The motor drive of a robot joint loses 3.5 W in its power switches, and this part leads that heat from the underside of the circuit board to an aluminium plate 10 mm below it. Measured from the joint's axis, the warm patch lies 26.5 to 40.5 mm out and is 24 mm long; a spinning brake star sweeps everything within 27.5 mm, wires rise beyond 42 mm, and the plate has two countersunk 3.4 mm holes from below, 35 mm out and 13 mm to each side of the patch's middle. The board is live and must not be touched by bare metal or strained; 15,000 are needed a year.

Heat wants a short, thick path, and the space allows a plain block. It is 12 mm wide, from 29 to 41 mm out, which keeps 1.5 mm to the star and 1 mm to the wires' space. At 32 mm long it spans the patch's length and takes both screws; the patch's innermost 2.5 mm stays uncovered, because the star sweeps close by.

The height is 9.2 mm. The remaining 0.8 mm is filled by a soft 1 mm thermal pad, squeezed a little, which insulates the board and takes up tolerances while pushing on it only lightly. In the metal itself the temperature drop is only 3.5 × 0.0092 / (200 × 0.000384) = 0.4 K.

6063 conducts better than the stronger alloys and can be extruded to this section, so sawing to length leaves only two M3 threads to tap. They run right through, so no chips stay in a blind end. Tumbling takes off the burrs that could pierce the pad.

CAD program (OpenSCAD, mm):

```openscad
// Heat block. Leads 3.5 W from the circuit board, under its power switches, into the aluminium plate.
//
// The origin is the middle of the face on the plate, 35 mm out from the joint's axis; x points outward, z up to the board.

$fn = 96;

HEAT_BLOCK = [12, 32, 9.2];
HEAT_BLOCK_SCREWS = 13;
HEAT_BLOCK_THREAD = 3;
eps = 0.01;

// Threads at their major diameter, right through the block.
module heat_block_threads() {
    for (side = [1, -1])
        translate([0, side * HEAT_BLOCK_SCREWS, -eps])
            cylinder(d = HEAT_BLOCK_THREAD, h = HEAT_BLOCK[2] + 2 * eps);
}

difference() {
    translate([-HEAT_BLOCK[0] / 2, -HEAT_BLOCK[1] / 2, 0])
        cube(HEAT_BLOCK);
    heat_block_threads();
}
```
